- Fixed axle for two gear clusters in a small gearbox. 50,000 a year.
- Datum: inner face of the front plate; distances run rearward.
- Front plate: blind hole 1.50 mm, 3 mm deep.
- Rear plate: reamed hole 2.00 mm, from 11.55 to 16.5 mm. The pin must stay put here without other parts.
- Last cluster: bore 1.53 mm, from 0.05 to 6.35 mm. Its pinion pushes sideways with up to 258 N, centred at 2.1 mm, and turns at about 500 rpm.
- Next cluster: bore 2.07 mm, from 6.4 to 9.95 mm, about 2,400 rpm.
- Loose spacer: bore 2.10 mm, from 10.0 to 11.5 mm.
- Both clusters are hardened steel and run directly on the pin, in grease.

The front end decides the material. With the plates about 12 mm apart, the front seat takes about 258 × 9.9 / 12 = 213 N. At the pinion's middle that bends a 1.48 mm pin with 213 × 2.1 / 0.318 = 1,410 MPa. Soft steel would yield, so I use 100Cr6, hardened to 60 HRC.

The pin is 1.48 mm thick for its first 8.4 mm, just past the end of the last cluster. It then widens to 2.02 mm over a 0.6 mm cone, without a sharp corner. The thick part runs on to the rear end, 18 mm in all. It has 0.05 mm of play in its cluster and 0.02 mm of press in the rear plate, over more than 4 mm.

Wire is cut to length, hardened, and ground centreless with both diameters in one plunge, which keeps them concentric. Chamfers of 0.2 mm lead both ends into their holes.

The part in CadQuery (millimetres):

```python
"""Stepped gear pin. z = 0 is its front end, 2 mm deep in the front plate's hole; the plate's inner face lies at z = 2."""

import cadquery as cq

EDGE_BREAK = 0.2
REAMED_D, REAMED_PRESS = 2, 0.02  # H7/s6: the pin is ground oversize for its reamed hole
PIN_D = REAMED_D + REAMED_PRESS
PIN_L = 18
PIN_NECK_D, PIN_NECK_L, PIN_STEP_L = 1.48, 8.4, 0.6  # the pin is thinner under the last cluster

result = (
    cq.Workplane("XZ")
    .moveTo(0, 0)
    .lineTo(PIN_NECK_D / 2 - EDGE_BREAK, 0)
    .lineTo(PIN_NECK_D / 2, EDGE_BREAK)
    .lineTo(PIN_NECK_D / 2, PIN_NECK_L)
    .lineTo(PIN_D / 2, PIN_NECK_L + PIN_STEP_L)
    .lineTo(PIN_D / 2, PIN_L - EDGE_BREAK)
    .lineTo(PIN_D / 2 - EDGE_BREAK, PIN_L)
    .lineTo(0, PIN_L)
    .close()
    .revolve(360, (0, 0), (0, 1))
)
```
